- Job: turn a leadscrew's rotation into the stroke of a micro servo, and pull a pushrod.
- Datum: board's top face under the slider's middle; x along the stroke, z up, in mm.
- Leadscrew: stainless, 1.6 across, two starts of 0.25 pitch, axis at z 2.6. With the slider at its stop on the -x side, the screw's thread is full only from 0.4 inside the slider's end.
- Channel: 3.4 wide at the board, 3.26 at the roof; roof from z 3.95 to 4.7 with a slot 1.2 wide and 19.2 long; 19.3 between end walls. Stroke 13.5, with 0.3 spare at each end.
- Pushrod: 0.6 wire, hooked in across the stroke; it must clear the roof by a nominal 0.3.
- Contact strip underneath, at z 1: 0.1 thick, holes of 0.6 at x -1.6 and 0.2. Nothing below z 0.5.
- Loads: 3.2 N at the rod, 4.2 N at stall, up to about 9 N for a moment against an end wall; 1.6 mN m from the screw.
- 150,000 a year, -5 to 50 °C.

Acetal slides well on steel and can be staked with heat, so it serves as nut, guide and strip holder in one moulding.

The length follows from the channel: 19.3 - 13.5 - 0.6 = 5.2 mm. A 1 mm tab stands in the slot with 0.1 mm each side and takes the screw's torque. I put the rod's 0.7 mm hole at z 5.4. The wire then clears the roof by a nominal 0.35 mm, and the pull stays only 2.8 mm above the screw, because that lever tips the nut. At 3.2 N the wire presses on the hole with 3.2 / (0.6 x 1) = 5.3 MPa.

The body is stepped, 3.1 mm wide at the foot and 2.7 above. After moulding it is drilled and tapped. A relief of 1.7 x 0.5 mm at the -x end keeps the nut's thread off the screw's run-out. Two 0.5 mm pins go through the strip and are staked into 1 mm heads, which end at z 0.65.

The part in build123d (millimetres):

```python
"""Slider. Its origin lies on the board's top face, under the middle of the slider's length."""

from build123d import *

AXIS_Z = 2.6
THREAD_D = 1.6
TAB_L, TAB_T, TAB_TOP, TAB_R, TAB_EDGE_R = 4.8, 1, 6.6, 1, 0.35
ROD_HOLE_D, ROD_HOLE_Z = 0.7, 5.4
SLIDER_L, SLIDER_Z, FOOT_W, FOOT_TOP, NUT_W, NUT_TOP, STEP_R = 5.2, 1, 3.1, 1.8, 2.7, 3.8, 0.2
RELIEF_D, RELIEF_DEPTH = 1.7, 0.5  # keeps the slider's thread off the leadscrew's run-out at the stop on the -x side
STAKE_XS, STAKE_D, STAKE_HEAD_D, STAKE_HEAD_H = (-1.6, 0.2), 0.5, 1, 0.25
WIPER_T = 0.1
CENTRE_MAX = (Align.CENTER, Align.CENTER, Align.MAX)
tapped = True
staked = True

with BuildPart() as slider:
    # Tab with the pushrod hole
    with BuildSketch(Plane.XZ) as side:
        with Locations((0, AXIS_Z)):
            Rectangle(TAB_L, TAB_TOP - AXIS_Z, align=(Align.CENTER, Align.MIN))
        fillet(side.vertices().group_by(Axis.Y)[-1], TAB_R)
    extrude(amount=TAB_T / 2, both=True)
    fillet(slider.faces().filter_by(Axis.Y).edges().filter_by_position(Axis.Z, NUT_TOP, TAB_TOP + TAB_R), TAB_EDGE_R)
    with Locations((0, 0, ROD_HOLE_Z)):
        Cylinder(ROD_HOLE_D / 2, TAB_T, rotation=(90, 0, 0), mode=Mode.SUBTRACT)
    # Stepped body with the leadscrew's thread; the tab in its slot keeps it from turning
    with BuildSketch(Plane.YZ):
        with Locations((0, SLIDER_Z)):
            for width, top in ((FOOT_W, FOOT_TOP), (NUT_W, NUT_TOP)):
                RectangleRounded(width, top - SLIDER_Z, STEP_R, align=(Align.CENTER, Align.MIN))
    extrude(amount=SLIDER_L / 2, both=True)
    if tapped:
        with Locations(Plane.YZ.offset(-SLIDER_L / 2) * Pos(0, AXIS_Z) * Rot(180, 0, 0)):
            CounterBoreHole(THREAD_D / 2, RELIEF_D / 2, RELIEF_DEPTH, SLIDER_L)
    # Heat stakes for the wiper; before staking they are plain pins of the same volume
    with Locations([(x, 0, SLIDER_Z) for x in STAKE_XS]):
        Cylinder(STAKE_D / 2, WIPER_T + STAKE_HEAD_H * (1 if staked else (STAKE_HEAD_D / STAKE_D) ** 2), align=CENTRE_MAX)
        if staked:
            with Locations((0, 0, -WIPER_T)):
                Cylinder(STAKE_HEAD_D / 2, STAKE_HEAD_H, align=CENTRE_MAX)

result = slider.part
```
